The ram turns oil pressure into punch force. Take z = 0 at its lower end face, tool at rest, up positive.

- Cylinder: 76 bore, relieved to 76.4 from z = 142.8 up to the roof at z = 148, where the relief ends in an R5 corner; 700 bar above the piston.
- Seal: O-ring 64.6 x 5.7 and back-up ring 66 x 76 x 1.5.
- Return spring: 39.9 bore, 60.5 outside, pushing up at z = 128 with up to 17.7 kN.
- Stop ring: 63.5 to 75.5 diameter, meets the same face after 19 mm of travel.
- Guide: 36 bore from z = 10.5 to 22.5, fixed. A 5.5 dog at z = 16.5 reaches in to 15 from the axis and must stop rotation. The spring room has no other vent.
- Punch: 12 x 10 shank, 27 collar against the end face, 305 kN at most. Its nut is M30 x 1.5 and ends at z = 9.

We build 2,000 a year. The dry side is greased once.

The end face carries the whole 305 kN. Between the socket's 13.6 mm chamfer and the collar's 26 mm edge it has 386 mm², so it sees 790 MPa. The thread relief, 27.8 mm round a 12 mm socket, has 494 mm² and sees 617 MPa. That calls for 42CrMo4 hardened through to 46 HRC, turned first and ground after.

Piston and rod are one piece: a joint would add length and a weak section. The piston is 20 mm thick. Its groove has a 66 mm root, giving the 5.7 mm cord 5 mm of room, and is 8.5 mm wide for both rings. The top edge is chamfered to clear the R5 corner, and an R2 blends rod into piston.

The key slot is 5.7 mm wide, 4 mm deep and runs from z = 9.5 to 43.5. It extends past both ends of the guide at every point of the stroke, so air passes along it. Its inside corners have a 0.5 mm radius against quench cracks.

CAD program (build123d, mm):

```python
"""Ram."""

from math import sqrt
from build123d import *

PLAY = 0.04  # off the shaft in a close running fit
BREAK, ROOT_R = 0.5, 0.5  # edge chamfer; inside corners of hardened pieces
STROKE = 19
NECK_Z = 147.5
BOSS_D = 117
BOSS_TOP = 258
LIP_Z = NECK_Z + 3
BORE, ROOF, ROOF_R = 76, 30, 5  # 317 kN, of which the spring takes 12 as the punch meets the work
PUNCH_Z = 109
STEM_L = 26
COLLAR_T = 5
SHANK_D = 12
SHANK_L = 10
RAM_Z, PISTON_T = PUNCH_Z + STEM_L + COLLAR_T, 20
RAM_L = BOSS_TOP + ROOF - RAM_Z
ROD_D, ROD_L, NOSE_THREAD, NOSE_L = 36, RAM_L - PISTON_T, (30, 1.5), 12  # M30 x 1.5
CENTRE_D = SHANK_D + 1.6  # a 60 degree centre, which stays as the socket's chamfer
CENTRE_L, SOCKET_L = CENTRE_D * sqrt(3) / 2, SHANK_L + 2
GROOVE_D, GROOVE_W, GROOVE_Z = BORE - 10, 8.5, ROD_L + 6
HEAD_T = 12
DOG_D = 5.5
KEY_Z = LIP_Z + HEAD_T / 2
SLOT_W, SLOT_DEPTH, SLOT_R = DOG_D + 0.2, 4, 0.5
RAM_SLOT = (NOSE_L - 2.5, KEY_Z - RAM_Z + STROKE + 8)  # ends along the ram; the spring room breathes through it


def turned(*outline):
    """Revolves an outline of (diameter, z) about Z; a third number rounds that corner."""
    with BuildPart() as part:
        with BuildSketch(Plane.XZ) as sketch:
            Polygon(*[(d / 2, z) for d, z, *_ in outline], align=None)
            for d, z, *radius in outline:
                if radius:
                    fillet(sketch.vertices().sort_by_distance((d / 2, z, 0))[0], radius[0])
        revolve(axis=Axis.Z)
    return part.part


def drilled(at, along, d, depth):
    """The room that a 118 degree drill leaves: full size to depth, then its point."""
    return Plane(at, z_dir=along) * turned((0, -1), (d, -1), (d, depth), (0, depth + 0.3 * d))


NOSE_RELIEF = (NOSE_THREAD[0] - 2.2, 2.65)
RAM_ROD = [(NOSE_THREAD[0] - 2, 0), (NOSE_THREAD[0], 1), (NOSE_THREAD[0], NOSE_L), (ROD_D - PLAY - 1, NOSE_L), (ROD_D - PLAY, NOSE_L + BREAK),
           (ROD_D - PLAY, ROD_L, 2), (BORE - PLAY - 1, ROD_L), (BORE - PLAY, ROD_L + BREAK)]
RAM_GROOVES = [(NOSE_RELIEF[0], NOSE_L - NOSE_RELIEF[1], NOSE_L), (GROOVE_D, GROOVE_Z, GROOVE_Z + GROOVE_W)]
RAM_HEAD = [(BORE - 2 * ROOF_R, RAM_L), (BORE - PLAY, RAM_L - ROOF_R + 1), RAM_ROD[-1]]  # clear of the roof's corner


def groove(d, low, high, root):
    return turned((d, low, root), (BOSS_D, low), (BOSS_D, high), (d, high, root))


with BuildPart() as slot:
    with BuildSketch(Plane((0, ROD_D / 2 - SLOT_DEPTH, sum(RAM_SLOT) / 2), x_dir=(0, 0, 1), z_dir=(0, 1, 0))):
        SlotOverall(RAM_SLOT[1] - RAM_SLOT[0], SLOT_W)
    extrude(amount=SLOT_DEPTH + 1)
    fillet(slot.faces().sort_by(Axis.Y)[0].edges(), SLOT_R)
with BuildPart() as ram:
    add(turned((CENTRE_D, 0), *RAM_ROD, *RAM_HEAD[-2::-1], (0, RAM_L), (0, CENTRE_L)))
    add([groove(*sizes, ROOT_R) for sizes in RAM_GROOVES], mode=Mode.SUBTRACT)
    add(drilled((0, 0, 0), (0, 0, 1), SHANK_D, SOCKET_L), mode=Mode.SUBTRACT)
    add(slot.part, mode=Mode.SUBTRACT)

result = ram.part
```
